In an ornamental music movement, a flat comb stands upright under a pinned cylinder. This block holds the comb out in front of the movement's back plate, in full view. The comb is silent, so the only load is its own weight and the screws' grip.

Heights are from the top of the brass step that the block stands on.

- The comb's rear face must be 60 mm in front of the back plate.
- Four M8 screws hold the comb from the front, 32 mm up, at 43 and 129 mm to each side of the middle.
- Two M5 screws come through the back plate, 22.5 mm up, at 100 mm to each side.
- The comb's lowest slot ends 45.3 mm up. The block must not show through the slots.
- Side plates stand 414 mm apart.
- Indoors behind glass, sometimes damp; the neighbours are polished brass. Three a year.

A solid brass bar of 60 × 45 mm would weigh about 9.5 kg and carry nothing. I use box section of that size with a 4 mm wall, in C260, sawn to 412 mm. That leaves 1 mm at each side plate.

The 60 mm depth puts the comb where it belongs without packing. The 45 mm height fills the view from the step up to just under the comb's lowest slot, so the teeth stand free above it.

All threads are rivet nuts, set from outside: four M8 in 11 mm holes at the front and two M5 in 7 mm holes at the back. The usual short nuts, 17 and 12 mm long, grip only up to about 3 mm and cannot form a sound bulge behind this 4 mm wall. Both sizes must be the long-grip type, rated for a 4 mm wall, in the same holes. These are some 3 mm longer, and nuts of about 20 and 15 mm still cannot meet inside the 60 mm depth. The holes are sunk 0.5 mm for flush heads. The bar is polished and lacquered.

The model, in build123d:

```python
"""Comb bed. The origin is the middle of the bar, 22.5 over the step; +x is its back, y is up, and z runs to the viewer's right.
The heights in COMB_SCREWS and STEPS are from a datum 494 below the step's top."""

import math
from collections import namedtuple
from build123d import *

X = Vector(1, 0, 0)
Z = Vector(0, 0, 1)
SIDES = (-1, 1)  # the viewer's left and right
RIVET_NUTS = {5: (7, 12), 8: (11, 17)}  # by thread: hole, length of the short type (not used here)
COMB_SCREWS = [(x, 526) for x in (-129, -43, 43, 129)]
STEPS = {"Comb bed": (60, 45, 4, 494), "Upper step": (70, 25, 2.5, 469), "Lower step": (80, 28, 2.5, 441)}  # depth, height, wall, underside
STEP_L = 412
STEP_SCREW_X = 100
Bow = namedtuple("Bow", "x y r")  # a corner that is reached by an arc, anticlockwise if r is positive


def outline(*corners):
    """A face through (x, y) corners; (x, y, r) is rounded."""
    spots, ends, edges = [Vector(c[0], c[1]) for c in corners], [], []
    for k, (corner, b) in enumerate(zip(corners, spots)):
        if len(corner) == 3 and not isinstance(corner, Bow):
            u, v = (spots[k - 1] - b).normalized(), (spots[(k + 1) % len(spots)] - b).normalized()
            half = math.radians(u.get_angle(v)) / 2
            ends.append((b + u * (corner[2] / math.tan(half)), b + (u + v).normalized() * (corner[2] / math.sin(half) - corner[2]), b + v * (corner[2] / math.tan(half))))
        else:
            ends.append((b,))
    for k, (corner, end) in enumerate(zip(corners, ends)):
        a, b = ends[k - 1][-1], end[0]
        if isinstance(corner, Bow):
            rise = abs(corner.r) - math.sqrt(max(corner.r**2 - (b - a).length ** 2 / 4, 0))
            edges.append(Edge.make_three_point_arc(a, (a + b) / 2 + (b - a).normalized().cross(Z) * math.copysign(rise, corner.r), b))
        elif (b - a).length > 1e-6:
            edges.append(Edge.make_line(a, b))
        if len(end) == 3:
            edges.append(Edge.make_three_point_arc(*end))
    face = Face(Wire(edges))
    return face if face.normal_at().Z > 0 else -face


def half_section(*corners):
    """The (radius, z) outline of a turned piece."""
    return Plane.XZ * outline(*corners)


def frame(origin, z_dir, x_dir=None):
    return Location(Plane(origin=origin, x_dir=x_dir, z_dir=z_dir))


def cut_round(points, along, *corners):
    """Takes a turned hollow out of the part in work at each point; its z runs into the part."""
    tool = Solid.revolve(half_section(*corners), 360, Axis.Z)
    add([frame(p, along) * tool for p in points], mode=Mode.SUBTRACT)


def rivet_nut_holes(points, thread, wall, along):
    """Sunk for a rivet nut's small head."""
    r = RIVET_NUTS[thread][0] / 2
    cut_round(points, along, (0, 0), (r + 0.5, 0), (r, 0.5), (r, wall), (0, wall))


def box_section(w, h, wall, r=4):
    with BuildSketch() as section:
        RectangleRounded(w, h, r)
        if r > wall:
            RectangleRounded(w - 2 * wall, h - 2 * wall, r - wall, mode=Mode.SUBTRACT)
        else:
            Rectangle(w - 2 * wall, h - 2 * wall, mode=Mode.SUBTRACT)
    return section.sketch


name = "Comb bed"

depth, height, wall, low = STEPS[name]
with BuildPart() as bar:
    extrude(box_section(depth, height, wall), STEP_L / 2, both=True)
    rivet_nut_holes([(depth / 2, 0, s * STEP_SCREW_X) for s in SIDES], 5, wall, -X)
    if name == "Comb bed":
        rivet_nut_holes([(-depth / 2, z - low - height / 2, x) for x, z in COMB_SCREWS], 8, wall, X)

result = bar.part
```
